A see-through guard stands out from the front of a machine like a fin. This piece joins the guard to the machine's post.

- The post is 40 wide. Its corners are rounded to 4.5, which leaves a flat face 31 wide. M5 threads may be put in it anywhere between heights 100 and 1040, measured from the guard's foot.
- The guard's two rails, 40 square, butt against the piece from the front. Each has an M6 thread on its axis, at heights 20 and 1060. The guard is 1080 high.
- Between the rails a 5 mm pane stands on the centre line.
- A 5 mm sensor cable passes into the post at height 10, 11.5 left or right of centre depending on the guard's hand.
- Someone may push with 200 N sideways, 490 out from the post.
- Make 40 a year.

The piece needs two sets of screws that do not get in each other's way. Flat 6061 bar, 40 x 10, is sawn to 1080, drilled and painted.

The M6 holes for the rails are countersunk from the back, so the bar lies flat on the post. The guard is screwed to the bar first, and the bar then goes onto the post.

Ten 5.5 holes take the M5 screws. They sit 11 off centre, right and left in turn. On the centre line the pane would cover them; at 11, a 9.5 head still clears the pane by 3.75. Alternating them gives a push from either side five screws that pull. The bar tips about the edge of the post's flat, 15.5 from centre, so they pull at 26.5: 200 x 490 / (5 x 26.5) = 740 N each if they share it evenly. Those nearest the rails, where the push comes in, take more.

Two 9 mm cable holes, one on each side, let the same bar serve both hands.

The part in CadQuery (millimetres):

```python
"""Tall wall bar."""

import cadquery as cq

SILL_Z = 735
GUARD_BAR = 40
WALL_BAR_T = 10
TALL_GUARD = (490, 1080)
GUARD_SCREW_X = 11  # right and left of the pane in turn, so that a push from either side has screws to pull on
TALL_SCREWS_Z = [120 + 75 * k for k in (0, 2, 4, 5, 6, 7, 8, 10, 11, 12)]
TALL_SCREWS = [(GUARD_SCREW_X * (-1) ** k, z) for k, z in enumerate(TALL_SCREWS_Z[::-1])]
CURTAIN_LEAD_X = 11.5
CURTAIN_LEAD_Z = 745
LEAD_HOLE = 9
CLEAR = {3: 3.4, 4: 4.5, 5: 5.5, 6: 6.6, 8: 9, 10: 11, 12: 13.5}


def countersink(body, size, points):
    """Clear holes for ISO 10642 heads."""
    return (
        body.pushPoints(points)
        .cskHole(CLEAR[size], 2.24 * size, 90)
        .pushPoints(points)
        .circle((2.24 * size + 0.1) / 2)
        .cutBlind(-0.05)
    )


def wall_bar(size, screws):
    # Sketched on the face at y = 0, with local x up the bar and local y across it
    bar = (
        cq.Workplane("ZX")
        .moveTo(size[1] / 2, 0)
        .rect(size[1], GUARD_BAR)
        .extrude(-WALL_BAR_T)
    )
    bar = countersink(bar, 6, [(GUARD_BAR / 2, 0), (size[1] - GUARD_BAR / 2, 0)])
    return bar.pushPoints([(z, x) for x, z in screws]).hole(CLEAR[5])


lead_z = CURTAIN_LEAD_Z - SILL_Z
result = (
    wall_bar(TALL_GUARD, TALL_SCREWS)
    .pushPoints([(lead_z, -CURTAIN_LEAD_X), (lead_z, CURTAIN_LEAD_X)])
    .hole(LEAD_HOLE)
)
```
